An optical encoder needs a true platform on the back of a motor, and this part provides it while it also holds down the wave spring that preloads the rear bearing with 25 N. From the housing's rear face (z = 0) it is centred in a 17.2 mm recess 1.9 mm deep, fixed by two M2 screws at 10.8 mm radius, and seats the spring, 14.7 mm outside and 11.5 mm inside, at z = 0 round a 6 mm shaft. Behind it stand a 29.6 mm dust ring and a circuit board, together 12.1 mm high, with two M2 × 16 screws at 0° and 180° and two 2 mm dowels at 35° and 225°, all at 12.7 mm radius, and a cover with a 32 mm bore is centred on it; 30,000 are needed a year.

Dust ring, board and cover take their places from this piece, so its diameters have to share one axis. I turn it from 6061-T6 bar and then drill, ream and tap it in a jig that holds it by its spigot.

The spigot is 17.18 mm across and 1.7 mm long, 0.2 mm short of the recess floor, so the flange face seats first. It is hollow, 15.2 mm inside, and the wave spring sits in it. The 10.5 mm centre hole clears the shaft and leaves a full seat under the spring.

The floor is 4 mm thick because the 16 mm screws have 3.9 mm left for thread once they have passed ring and board. A rim 0.8 mm high, 29.8 mm inside, locates the dust ring, and its 31.8 mm outside centres the cover. The two fixing screws stand at 135° and 305°, not opposite each other, so the base goes on one way only.

CAD program (CadQuery, mm):

```python
"""Encoder base."""

import math
import cadquery as cq

DOWEL_D = 2
M2_HOLE = 2.4
LEAD_IN = 0.3
MOULDED_PLAY = 0.2  # where a moulded piece is located
BASE_D, BASE_T, BASE_RIM, BASE_ID = 31.8, 4, 0.8, 10.5  # encoder base
BASE_SCREW_R = 10.8
BASE_SCREW_ANGLES = (135, 305)
BASE_SEAT_D = 17.2
BASE_SPIGOT_ID = 15.2
BASE_SPIGOT_L = 1.7
HOLDER_D = 29.6
POST_R = 12.7
BOARD_DOWEL_ANGLES = (35, 225)


def polar(radius, angle):
    return radius * math.cos(math.radians(angle)), radius * math.sin(math.radians(angle))


BASE_SCREWS = [polar(BASE_SCREW_R, angle) for angle in BASE_SCREW_ANGLES]
BOARD_DOWELS = [polar(POST_R, angle) for angle in BOARD_DOWEL_ANGLES]

spigot = cq.Workplane("XY").circle((BASE_SEAT_D - 0.02) / 2).extrude(-BASE_SPIGOT_L)

base = (
    cq.Workplane("XY")
    .circle(BASE_D / 2)
    .extrude(BASE_T + BASE_RIM)
    .union(spigot)
    .faces("<Z or >Z")
    .edges()
    .chamfer(LEAD_IN)
    .faces("<Z")
    .workplane()
    .hole(BASE_SPIGOT_ID, BASE_SPIGOT_L)
    .faces(">Z")
    .workplane()
    .cboreHole(BASE_ID, HOLDER_D + MOULDED_PLAY, BASE_RIM)
)

base = (
    base.copyWorkplane(cq.Workplane("XY", origin=(0, 0, BASE_T)))
    .pushPoints(BASE_SCREWS)
    .hole(M2_HOLE, BASE_T)
    .polarArray(POST_R, 0, 360, 2)
    .hole(2, BASE_T)
    .pushPoints(BOARD_DOWELS)
    .hole(DOWEL_D, BASE_T)
)

result = base
```
